Hovering thrusters work in passages that cross an underwater vehicle from skin to skin. This part forms the passage and carries the thruster. Measure from its middle, on the hull's axis.

- Hull skin: a cylinder of 450 mm radius, crossed at right angles. Nothing may stand proud of it.
- The well through the foam is 216 mm across.
- The propeller sweeps 189 mm.
- Four 10 mm aluminium frame plates are welded to it, two at each end, 245 to 255 mm out.
- The thruster's strut is held by two M8 cap screws from outside, at 58 and 78 mm, with 13 mm heads. Its lead leaves at 28 mm on the same line, behind a 15.5 mm plug.
- Thrust: 200 N either way.
- Sea water; six a year.

A length of 6061 tube does nearly the whole job: 200 mm bore, 5 mm wall. The propeller keeps between 5 and 6 mm at its tips, and the outside clears the foam by 3 mm.

The length follows from the hull's curve. At the tube's flanks, 105 mm off its axis, the skin lies 437.6 mm from the middle. Cut at 436 mm each way, 872 in all, the square ends stay just inside, so no curved trimming is needed. They are faced, and their edges get a 0.5 mm chamfer.

The screws need a flat seat on a round wall. A 16 mm spot face takes off only 0.5 mm and leaves 4.5 mm of metal under the head. The two screw holes are 9 mm; the lead's is 17 mm, so the finished plug passes through. Aluminium also lets the frame plates be welded straight on.

CAD program (build123d, mm):

```python
"""Tunnel liner."""

from build123d import *

TUNNEL_D = 200
TUNNEL_WALL = 5
TUNNEL_HALF = 436
TUNNEL_POD_Z = -110
TUNNEL_SPOT = 104.5
POD_BOLTS = (168, 188)
POD_LEAD = 138
LEAD_BORE = 17
EDGE_BREAK = 0.5  # chamfer on turned edges that a hand meets
CLEARANCE = {3: 3.4, 4: 4.5, 5: 5.5, 6: 6.6, 8: 9, 10: 11, 12: 13.5}
HANGING = (Align.CENTER, Align.CENTER, Align.MAX)
X = Vector(1, 0, 0)


def facing(way, *points):
    """Places at these points whose Z points that way."""
    return [Plane(origin=p, z_dir=way).location for p in points]


def holes(places, d, depth):
    if places:
        with Locations(*places):
            Cylinder(d / 2, depth, align=HANGING, mode=Mode.SUBTRACT)


outside = TUNNEL_D / 2 + TUNNEL_WALL
with BuildPart() as liner:
    Cylinder(outside, 2 * TUNNEL_HALF)
    Cylinder(TUNNEL_D / 2, 2 * TUNNEL_HALF, mode=Mode.SUBTRACT)
    chamfer(liner.edges().filter_by(GeomType.CIRCLE), EDGE_BREAK)
    bolts = facing(X, *[(outside, 0, TUNNEL_POD_Z + z) for z in POD_BOLTS])
    holes(bolts, CLEARANCE[8], 10)
    holes(bolts, 16, outside - TUNNEL_SPOT)
    holes(facing(X, (outside, 0, TUNNEL_POD_Z + POD_LEAD)), LEAD_BORE, 10)

result = liner.part
```
